The upper half of a clip-on camera's case also hangs the 8 g camera under a quadcopter. From the case's front y runs back, and from its split z runs up.

The lower half is 25.2 mm wide at the front, 26 at y 15.5 and 22.6 at the tail, y 46.4. Its 3.0 mm spigots, tops at z 7, stand at y 10.5 and 23 and take 1.4 x 5 mm screws from above. The recorder board's top is at z −1.4; its 7 mm lens barrel lies on the split. A nosepiece is screwed on at x ±8.8, z 4.

The craft's belly is at z 22. Its rails run from y 2.5 to a stop at 27.8, with posts 19.2 apart and lips 16 apart, tops at z 20.5. A sprung catch, 5 wide and 0.8 deep, ends at y 0.5. A key, 5 wide and 1.1 deep, at y 10 to 13, must block a reversed camera. 300,000 a year.

The camera slides on from the front, so this half grows a hollow pylon with a shoe on top. It is an ABS moulding with 0.9 mm case walls; side cores form the room under the shoe and the screw holes in the front.

The pylon, 15.6 mm wide, passes between the lips with 0.2 mm a side. The shoe is 18.8 mm wide and 1.2 mm thick, so it rests 1.4 mm deep on each lip, and its rear corners are cut back to find the rails. Its front edge stops 0.2 mm behind the catch.

A notch 6.6 mm wide in the pylon's rear wall alone lets the catch and key through. Turned round, the camera meets them with a solid wall.

Two wells inside the pylon lead the screws down to seats at z 8, and 3.2 mm sockets below take the spigots. Ribs reach down to hold the recorder board, and bosses behind the front take the nosepiece's screws.

The model, in FreeCAD:

```python
"""Camera top. Here the case's front is at y -21.5 and its split at z 33, so take 21.5 from the brief's y and add 33 to its z."""

import math
import FreeCAD as App
import Part
from FreeCAD import Vector

WALL = 0.9  # of the case
SMALL_WALL = 1.0
DRAFT = 2.0  # of the case at its split
PIN_DRAFT = 0.75  # of bosses, ribs and cored holes
PILOT = 1.1
CLEAR = 1.6
COUNTERBORE = 3.1
SPIGOT_D, BOSS_D = 3.1, 5.0
SOCKET_D = 3.2
BOSS_FLOOR = 1.0
BELLY = 55.0
RAIL_IN = 8.0
RAIL_POST = 9.6
RAIL_REAR = 6.3
RAIL_LIP = 53.5
CATCH_Y = -21.0
CATCH_W = 5.0
KEY_H = 1.1
CAMERA_Z = 33.0
CAMERA_ROWS = [(-21.5, 12.6, 9.6), (-6, 13, 11.4), (9.5, 12.7, 11.8), (25, 11.3, 10.4)]  # y, half width, height
CAMERA_FULLNESS = 0.62
NOSE_SCREWS = [(x, CAMERA_Z + 4) for x in (-8.8, 8.8)]
CASE_SCREWS, CASE_SCREW_SEAT = [(0, -11), (0, 1.5)], 41.0
CASE_JOINT = CASE_SCREW_SEAT - BOSS_FLOOR
RING_FRONT = -28.8
BARREL_D = 7.0
SHOE_T, PYLON_L = 1.2, 25.0
MODULE_Z = CAMERA_Z - 2.2
MODULE_T = 0.8


def tan(degrees):
    return math.tan(math.radians(degrees))


def block(x0, x1, y0, y1, z0, z1):
    return Part.makeBox(x1 - x0, y1 - y0, z1 - z0, Vector(x0, y0, z0))


def beyond(point, way):
    """A large block on the far side of the plane through point that faces way."""
    box = Part.makeBox(100, 100, 100, Vector(-50, -50, 0))
    box.Placement = App.Placement(point, App.Rotation(Vector(0, 0, 1), way))
    return box


def pin(x, y, d, tip, root):
    """A boss, or the core pin of a hole: d across at the height tip, widening to the height root."""
    length = root - tip
    return Part.makeCone(d / 2, d / 2 + length * tan(PIN_DRAFT), length, Vector(x, y, tip))


def rod(start, end, d):
    way = Vector(*end) - Vector(*start)
    return Part.makeCylinder(d / 2, way.Length, Vector(*start), way)


def rib(x0, x1, y0, y1, tip, root):
    """A rectangle at the height tip that widens to the height root."""
    x0, x1 = min(x0, x1), max(x0, x1)
    grow = (root - tip) * tan(PIN_DRAFT)
    ends = []
    for g, z in ((0, tip), (grow, root)):
        corners = [(x0 - g, y0 - g), (x1 + g, y0 - g), (x1 + g, y1 + g), (x0 - g, y1 + g), (x0 - g, y0 - g)]
        ends.append(Part.makePolygon([Vector(x, y, z) for x, y in corners]))
    return Part.makeLoft(ends, True, True)


def quarter(edge, crown, fullness):
    """A rounded section that leaves its edge with draft and lies flat at its crown."""
    out, rise = Vector(edge.x - crown.x, edge.y - crown.y, 0), (crown.z - edge.z) * fullness
    curve = Part.BezierCurve()
    curve.setPoles([edge, edge + Vector(0, 0, rise) - out * (rise * tan(DRAFT) / out.Length), crown + out * fullness, crown])
    return curve.toShape()


def camera_half(inset=0.0):
    """The case above its split, inset from its outside."""
    sections = []
    for y, half, height in CAMERA_ROWS:
        half, rise = half - inset, height - inset
        crown = Vector(0, y, CAMERA_Z + rise)
        left, right = Vector(-half, y, CAMERA_Z), Vector(half, y, CAMERA_Z)
        arcs = [quarter(edge, crown, CAMERA_FULLNESS) for edge in (left, right)]
        sections.append(Part.Wire([*arcs, Part.makeLine(left, right)]))
    body = Part.makeLoft(sections, True, False, False, 8)
    body = body.cut(beyond(Vector(0, CAMERA_ROWS[-1][0] - 0.1 - inset, CAMERA_Z), Vector(0, 1, tan(5))))
    tail = max(body.Faces, key=lambda face: face.CenterOfMass.y)
    body = body.makeFillet(2.2 - inset, [e for e in tail.Edges if e.CenterOfMass.z > CAMERA_Z + 1])
    if inset > 0:
        body = body.cut(beyond(Vector(0, CAMERA_ROWS[0][0] + inset, CAMERA_Z), Vector(0, -1, tan(0.7))))
    return body


def barrel_hole():
    return rod((0, RING_FRONT - 1, CAMERA_Z), (0, CAMERA_ROWS[0][0] + 1.5, CAMERA_Z), BARREL_D + 0.1)


def nose_pilots():
    front = CAMERA_ROWS[0][0]
    return [rod((x, front - 1, z), (x, front + 4.6, z), PILOT) for x, z in NOSE_SCREWS]


def pylon_outline(grow, z):
    x, y = RAIL_IN - 0.2 - 5, PYLON_L / 2 - 5
    middle = RAIL_REAR - 0.8 - PYLON_L / 2
    centres = [(x, middle + y), (-x, middle + y), (-x, middle - y), (x, middle - y)]
    arcs = [Part.makeCircle(5 + grow, Vector(cx, cy, z), Vector(0, 0, 1), 90 * i, 90 * i + 90) for i, (cx, cy) in enumerate(centres)]
    edges = []
    for arc, following in zip(arcs, arcs[1:] + arcs[:1]):
        edges += [arc, Part.makeLine(arc.Vertexes[-1].Point, following.Vertexes[0].Point)]
    return Part.Wire(edges)


def pylon_well():
    """Cores out the pylon from above."""
    tip, root, grow = CAMERA_Z + 3, BELLY + 1, -SMALL_WALL - 0.25
    return Part.makeLoft([pylon_outline(grow, tip), pylon_outline(grow + (root - tip) * tan(PIN_DRAFT), root)], True, True)


def shoe_notch():
    """In the rear wall alone: it passes the belly's catch and key."""
    return block(-CATCH_W / 2 - 0.8, CATCH_W / 2 + 0.8, 0, RAIL_REAR + 1, BELLY - KEY_H - 0.6, BELLY + 1)


def make_slide(shoe):
    """The shoe, chamfered at its sides and underneath where it enters the rails."""
    half, heel, toe = RAIL_POST - 0.2, CATCH_Y + 0.2, RAIL_REAR - 0.2
    plan = [(-half, heel), (half, heel), (half, toe - 3), (half - 1.1, toe), (1.1 - half, toe), (-half, toe - 3), (-half, heel)]
    slide = Part.Face(Part.makePolygon([Vector(x, y, shoe) for x, y in plan])).extrude(Vector(0, 0, SHOE_T))
    slide = slide.makeFillet(1, [e for e in slide.Edges if e.BoundBox.ZLength > SHOE_T / 2 and e.CenterOfMass.y < heel + 0.1])
    wedge = [(toe - 1.5, shoe), (toe, shoe), (toe, shoe + SHOE_T / 2), (toe - 1.5, shoe)]
    return slide.cut(Part.Face(Part.makePolygon([Vector(-half, y, z) for y, z in wedge])).extrude(Vector(2 * half, 0, 0)))


def make_camera_top():
    front, shoe = CAMERA_ROWS[0][0], RAIL_LIP + 0.02

    inside = [pin(x, y, BOSS_D + 0.3, CASE_JOINT - 1, 50) for x, y in CASE_SCREWS]
    for x, z in NOSE_SCREWS:
        spigot = rod((x, front, z), (x, front + 5.5, z), SPIGOT_D)
        ribs = [rib(x - 1.55, x + 1.55, front, front + 5.5, z, 45), rib(x, 1.5 * x, front, front + 5.5, z - 1.55, 45)]
        inside.append(spigot.multiFuse(ribs).removeSplitter())
    inside += [rib(x - WALL / 2, x + WALL / 2, 14, 18, MODULE_Z + MODULE_T + 0.02, 48) for x in (-7.6, 7.6)]
    room = camera_half(WALL / 2).fuse(block(-9, 9, -20, 24, 25, CAMERA_Z + 1))
    inside = [shape.common(room) for shape in inside]

    root = CAMERA_Z + 3
    pylon = Part.Face(pylon_outline(0, root)).extrude(Vector(0, 0, shoe + SHOE_T - root))
    pylon = pylon.fuse(make_slide(shoe)).removeSplitter()
    pylon = pylon.cut(pylon_well()).cut(shoe_notch())

    top = camera_half().fuse(pylon)
    top = top.cut(camera_half(WALL))
    top = top.multiFuse(inside).removeSplitter()

    holes = [*nose_pilots(), barrel_hole()]
    for x, y in CASE_SCREWS:
        holes.append(pin(x, y, COUNTERBORE, CASE_SCREW_SEAT, BELLY))
        holes.append(rod((x, y, CAMERA_Z), (x, y, BELLY), CLEAR))
        holes.append(rod((x, y, CAMERA_Z), (x, y, CASE_JOINT), SOCKET_D))
    for hole in holes:
        top = top.cut(hole)
    return top


result = make_camera_top()
Part.show(result)
```
